Where a motor's 7.2 mm power lead enters its housing under a plastic hood, one part has to seal the hood and the lead to IP65 and protect the cores from the opening's edge. Take the hood's middle on the housing's flat top as datum. The window there is 11 mm along the motor and 13 mm across, with 3 mm corners, in a wall 2.5 to 3.1 mm thick. The hood covers 20 x 28 mm; its two 5.2 mm feet, 21 mm apart across the motor, hold it 0.8 mm above the housing. The lead runs along the motor, 5.5 mm up, through an arched mouth 9.2 mm wide in a 3.4 mm front wall. A ferrule rim on the lead, 10 mm across, stands 4.7 mm ahead of the middle and pushes forwards when the lead is pulled. Expect about 100 °C and 20,000 pieces a year.

Three separate seals would mean three chances of a misplaced one, so this is a single moulding. HNBR stands the heat and oil; a side core forms the lead's hole.

A 1 mm mat lies under the whole hood and closes to 0.8 mm, a squeeze of 20%. The hood's feet pass through two holes in it and set that squeeze, however hard the screws are tightened. Below the mat, a lining 0.8 mm thick and 2.5 mm deep keeps the cores off the window's edge. At the sides, the last 0.6 mm of the wall stays bare, set back behind the rubber.

At the front, an arched neck 9.6 mm wide stands in the 9.2 mm mouth and is pressed onto the lead. Its bore is 6.8 mm, 0.4 mm under the jacket. Behind the front wall the neck widens to a 10.6 mm collar, 1.7 mm thick. When the lead is pulled, the ferrule's rim presses this collar against the wall, so the pull tightens the seal.

CAD program (OpenSCAD, mm):

```openscad
// Power grommet. A mat under the hood that lines the window, with a neck that grips the lead and a collar between the hood's jaw and the ferrule.
//
// x runs to the motor's rear and z up, from the hood's middle; z = 0 is the hood's underside, 0.8 above the housing's top.

$fn = 96;
eps = 0.01;

WINDOW = [13, 11];
WINDOW_R = 3;
HOOD_L = 20;
HOOD_W = 28;
HOOD_SCREWS = 21;
HOOD_JAW = 3.4;
MOUTH_H = 4.7;
// grommet
MAT_T = 1;
MAT_SQUEEZED = 0.8;
NECK_W = 9.6;
LINING_T = 0.8;
LINING_H = 2.5;
GROMMET_END = LINING_T - WINDOW[1] / 2;  // the back of its collar, from the hood's middle
JACKET_GRIP = 0.4;  // the grommet's bore is so much under the lead's jacket
HOOD_FOOT_D = 5.2;  // two feet pass through the mat and set its squeeze
POWER_D = 7.2;

collar = -HOOD_L / 2 + HOOD_JAW + 0.2;

module rounded_rectangle(length, width, r) {
    offset(r = r)
        square([length - 2 * r, width - 2 * r], center = true);
}

// The arch round the power lead, across the hood from x on.
module arch(width, x, length) {
    translate([x, 0, 0])
        rotate([90, 0, 90])
            linear_extrude(length)
                polygon(concat(
                    [[-width / 2 - 0.1, 0], [width / 2 + 0.1, 0]],
                    [for (i = [0 : $fn / 2])
                        let (a = i * 360 / $fn)
                        [width / 2 * cos(a), MOUTH_H + width / 2 * sin(a)]]
                ));
}

module grommet_opening() {
    rounded_rectangle(WINDOW[1] - 2 * LINING_T, WINDOW[0] - 2 * LINING_T, WINDOW_R - LINING_T);
}

module mat() {
    translate([0, 0, -MAT_SQUEEZED])
        linear_extrude(MAT_T)
            difference() {
                rounded_rectangle(HOOD_L, HOOD_W, 0.8);
                for (side = [-1, 1])
                    translate([0, side * HOOD_SCREWS / 2])
                        circle(d = HOOD_FOOT_D);
            }
}

module lining() {
    translate([0, 0, -MAT_SQUEEZED - LINING_H])
        linear_extrude(LINING_H + eps)
            rounded_rectangle(WINDOW[1], WINDOW[0], WINDOW_R);
}

module grommet() {
    difference() {
        union() {
            difference() {
                union() {
                    mat();
                    lining();
                }
                translate([0, 0, -MAT_SQUEEZED - LINING_H - 1])
                    linear_extrude(LINING_H + MAT_T + 2)
                        grommet_opening();
            }
            arch(NECK_W, -HOOD_L / 2, collar + HOOD_L / 2 + eps);
            arch(NECK_W + 1, collar, GROMMET_END - collar);
        }
        translate([-HOOD_L / 2 - 1, 0, MOUTH_H])
            rotate([90, 0, 90])
                cylinder(d = POWER_D - JACKET_GRIP, h = HOOD_L / 2 + 1);
    }
}

grommet();
```
